We need the fixed jaw of a pair of pruning shears: it cradles a live stem while a blade slides past its Z = 0 face. Pivot at the origin, X towards the hand.

- Shut, the blade's edge is an arc of R44 about (−30.9, 21.4), with its tip near (−58, −13).
- Pivot bolt: 7.95 mm with flats 6.2 apart, facing along a line at 32° to X. It must not turn in the hook. Its key reaches Z = 3.1 and must end 0.4 below the nut's face.
- Lock button: 4.3 mm stem, stopping 15.5 and 25 mm from the pivot on that line.
- Handle pocket: ends at X = 49.15, between Y = 12.85 and 24.15; M4 screws at (29.7, 18.5) and (43.2, 18.5).
- Open stop: a handle corner, R3.5 about (−2.5, −23.3), must land on the lower edge.

A 25 mm stem, centred 53 mm from the pivot, pushes with up to 400 N. Wet, sappy work; 200,000 a year.

A flat jaw in these numbers suits blanking from strip: tool steel O1, hardened, ground on both faces and chrome plated. The key's length and the 0.4 mm gap set the thickness at 3.5 mm.

The throat is a concave arc of R48, which helps to keep a stem from sliding forward, and the shut blade passes it by over 5 mm at mid-jaw. The throat is broached to leave a clean counter-edge on Z = 0; a bevel on the outer side slims it. At mid-jaw the hook is about 8 mm deep, and the stem bears near the tip with a lever of about 24 mm: 400 × 24 / (3.5 × 8²/6) = 257 MPa, which hardened steel carries easily.

The pivot hole is 8.05 mm with flats 6.3 apart, also broached, leaving the bolt 0.1 mm across the flats. The button's slot is 4.5 mm wide, and its ends are the button's stops. The screw holes are 4.5 mm, so the pocket's walls bear before the screws do.

The part in OpenSCAD (millimetres):

```openscad
// Hook.

$fn = 96;
BEND_FN = 360; // facets per turn in the outline, which has large radii

HOOK_T = 3.5;
KEY_HOLE_D = 8.05;
KEY_HOLE_FLATS = 6.3;
LOCK_ANGLE = 32;
// from the pivot
LOCK_ON = 15.5;
LOCK_OFF = 25;
LOCK_SCREW = 35;
SLOT_W = 4.5;
EPS = 0.1;

function on_lock_line(distance) = distance * [cos(LOCK_ANGLE), sin(LOCK_ANGLE)];

SCREW_HOLE = 4.5;
HOOK_SCREW_PITCH = 13.5;
FRONT_SCREW = on_lock_line(LOCK_SCREW);
HOOK_SCREWS = [FRONT_SCREW, FRONT_SCREW + [HOOK_SCREW_PITCH, 0]];

// corners (x, y, radius)
HOOK_TANG = [[9.5, -11.5, 25], [25, 13, 28], [49, 13, 5.4], [49, 24, 5.4]];
HOOK_BELLY = [[-60, -15.5, 2], [-26.5, -37, 55], HOOK_TANG[0], HOOK_TANG[1], HOOK_TANG[2]];
HOOK_BACK = [HOOK_TANG[3], [28.5, 26, 8], [-13, 7.5, 10]];
HOOK_THROAT = [HOOK_BACK[2], [-10.5, -11, 9.5], [-37.5, -21, 48], [-58.5, -11.5, 1.8]];
HOOK = concat(HOOK_BELLY, HOOK_BACK, [HOOK_THROAT[1], HOOK_THROAT[2], HOOK_THROAT[3]]);

// edge, height where the bevel starts, angle
HOOK_BEVELS = [
    [HOOK_THROAT, HOOK_T - 1.4, 60],
    [HOOK_BELLY, HOOK_T - 0.7, 45],
    [HOOK_BACK, HOOK_T - 0.4, 45]
];

function xy(corner) = [corner.x, corner.y];
function unit(v) = v / norm(v);

// Unit vector to the left of the way from one corner to the next.
function inward(from, to) = unit([from.y - to.y, to.x - from.x]);

// The arc that rounds a corner (x, y, radius), as pairs [point, inward].
function bend(before, corner, after) =
    let (
        tip = xy(corner),
        radius = corner[2],
        back = unit(xy(before) - tip),
        ahead = unit(xy(after) - tip),
        half = acos(back * ahead) / 2,
        centre = tip + unit(back + ahead) * radius / sin(half),
        side = sign(cross(ahead, back)), // 1 turns left, -1 turns right
        turn = 180 - 2 * half,
        steps = ceil(turn / 360 * BEND_FN),
        first = inward(before, corner),
        start = atan2(first.y, first.x)
    )
    [for (i = [0 : steps])
        let (a = start + side * turn * i / steps, n = [cos(a), sin(a)])
        [centre - side * radius * n, n]];

// The line through corners (x, y, radius), as pairs [point, inward].
function path(corners, close = false) =
    let (n = len(corners))
    close
        ? [for (i = [0 : n - 1])
            each bend(corners[(i + n - 1) % n], corners[i], corners[(i + 1) % n])]
        : concat(
            [[xy(corners[0]), inward(corners[0], corners[1])]],
            [for (i = [1 : n - 2]) each bend(corners[i - 1], corners[i], corners[i + 1])],
            [[xy(corners[n - 1]), inward(corners[n - 2], corners[n - 1])]]
        );

// What the wheel grinds away left of an edge, from the height z up by rise.
module bevel(corners, z, angle, rise) {
    run = 1 / tan(angle);
    profile = [[-0.05 * run, -0.05], [rise * run, rise], [-0.05 * run, rise]];
    line = path(corners);
    last = 3 * (len(line) - 1);

    points = [for (p = line, q = profile)
        let (at = p[0] + p[1] * q.x)
        [at.x, at.y, z + q.y]];
    sides = [for (i = [0 : 3 : last - 3], k = [0 : 2])
        let (a = i + k, b = i + (k + 1) % 3)
        each [[b, a, a + 3], [b, a + 3, b + 3]]];

    polyhedron(
        points = points,
        faces = concat([[0, 1, 2]], sides, [[last + 2, last + 1, last]]),
        convexity = 10
    );
}

// A circle with two flats.
module keyed(diameter, flats, rotation = LOCK_ANGLE) {
    rotate(rotation)
        intersection() {
            circle(d = diameter);
            square([flats, diameter + 1], center = true);
        }
}

module lock_slot() {
    hull()
        for (distance = [LOCK_ON, LOCK_OFF])
            translate(on_lock_line(distance))
                circle(d = SLOT_W);
}

module hook() {
    difference() {
        linear_extrude(HOOK_T, convexity = 10)
            difference() {
                polygon([for (p = path(HOOK, close = true)) p[0]]);
                keyed(KEY_HOLE_D, KEY_HOLE_FLATS);
                lock_slot();
                for (screw = HOOK_SCREWS)
                    translate(screw)
                        circle(d = SCREW_HOLE);
            }
        for (b = HOOK_BEVELS)
            bevel(b[0], b[1], b[2], HOOK_T - b[1] + EPS);
    }
}

hook();
```
